I need the short shaft that drives the hollow spindle in a robot's wrist. Positions are along the shaft from the apex of the bevel pair that drives it.

The bevel gear has a 12 mm bore and its hub ends at 18 mm; a 3 mm cross hole for a spring pin goes through it at 14.25 mm. A ball bearing 6901 sits from 18 to 24 mm, and a needle bearing NA 4901 from 31.5 to 44.5 mm, both with 12 mm bores and a loose spacer between. The spindle's gear has 70 teeth of module 1, shifted by −0.4, from 45 to 60 mm, with its axis 42 mm away.

The shaft passes 6 N m continuously and 12 at peak, at up to 433 rpm, in grease. It goes in from the rear, bevel end last, before the spindle, and the bearings are already on it in their order. We make 400 wrists a year.

With 70 teeth on the spindle and axes 42 mm apart, the pinion has 14 teeth of module 1. So few would be undercut, so they are shifted by +0.4, which matches the spindle's −0.4. The shift also lifts the root circle to 12.3 mm, just above the 12.01 mm shaft, so pinion and shaft can be one piece.

The teeth run from 44.5 to 60 mm, and their rear face is the shoulder for the needle bearing. At peak the spindle's gear pushes with about 1.8 kN. The pinion overhangs, so the needle bearing takes 3.4 kN from it, and about 4 kN at most with the bevel gear's share, within its 9.4 kN.

A 3 mm hole at 14.25 mm takes the pin: 12 N m across 12 mm is 1 kN at each side.

The flanks see about 1,480 MPa at peak, which calls for case-hardened 16MnCr5. The pinned end stays soft, and the bearing seat is ground.

The model, in CadQuery:

```python
"""Pinion shaft."""

import math
import cadquery as cq

K5 = 0.01


def polar(r, angle, u=0, v=0):
    return u + r * math.cos(math.radians(angle)), v + r * math.sin(math.radians(angle))


GEAR_ROOM_X = 44.5
J6_PINION = (1, 14, 0.4, 0.05)  # module, teeth, shift, backlash: each tooth is thinned by that share of the module


def tip_d(gear):
    module, teeth, shift, _ = gear
    return module * (teeth + 2 + 2 * shift)


def involute(gear):
    """(radius, half the tooth's angle) at the root, and at five points of the involute up to the tip."""
    module, teeth, shift, backlash = gear
    pressure = math.radians(20)
    base, tip = module * teeth / 2 * math.cos(pressure), tip_d(gear) / 2
    root = tip - 2.25 * module
    at_base = (math.pi / 2 + 2 * shift * math.tan(pressure) - backlash) / teeth + math.tan(pressure) - pressure
    start = max(base, root)
    rolls = [(r, math.acos(min(base / r, 1))) for r in (root, *(start + share * (tip - start) for share in (0, 0.1, 0.3, 0.6, 1)))]
    return [(r, math.degrees(at_base - math.tan(roll) + roll)) for r, roll in rolls]


def teeth_of(gear, z0, z1):
    """A spur gear from z0 to z1, with a tooth on +X."""
    teeth = gear[1]
    points, step = involute(gear), 360 / teeth
    outline = cq.Workplane("XY", origin=(0, 0, z0))
    for k in range(teeth):
        rise, fall = ([polar(r, k * step + side * half) for r, half in points] for side in (-1, 1))
        outline = outline.lineTo(*rise[0]) if k else outline.moveTo(*rise[0])
        outline = (
            outline.lineTo(*rise[1])
            .threePointArc(rise[2], rise[3])
            .threePointArc(rise[4], rise[5])
            .lineTo(*fall[5])
            .threePointArc(fall[4], fall[3])
            .threePointArc(fall[2], fall[1])
            .lineTo(*fall[0])
        )
    return outline.close().extrude(z1 - z0)


J6_TEETH_X, SHAFT_D, PIN_X = (GEAR_ROOM_X, 60), 12, 14.25  # the two ends of the teeth, the shaft's nominal diameter, and the place of the pin
SHAFT_SEAT = SHAFT_D + K5  # on so small a shaft, that is m5
J6_SHAFT_BLANK = [(0, 7.5), (SHAFT_D - 1, 7.5), (SHAFT_SEAT, 8), (SHAFT_SEAT, J6_TEETH_X[0]), (0, J6_TEETH_X[0])]

pin_hole = cq.Workplane("YZ", origin=(SHAFT_D / 2, 0, PIN_X)).circle(3 / 2).extrude(-(SHAFT_D + 1))

shaft = (
    cq.Workplane("XZ")
    .polyline([(d / 2, z) for d, z in J6_SHAFT_BLANK])
    .close()
    .revolve(360, (0, 0, 0), (0, 1, 0))
    .cut(pin_hole)
    .union(teeth_of(J6_PINION, *J6_TEETH_X))
)

result = shaft
```
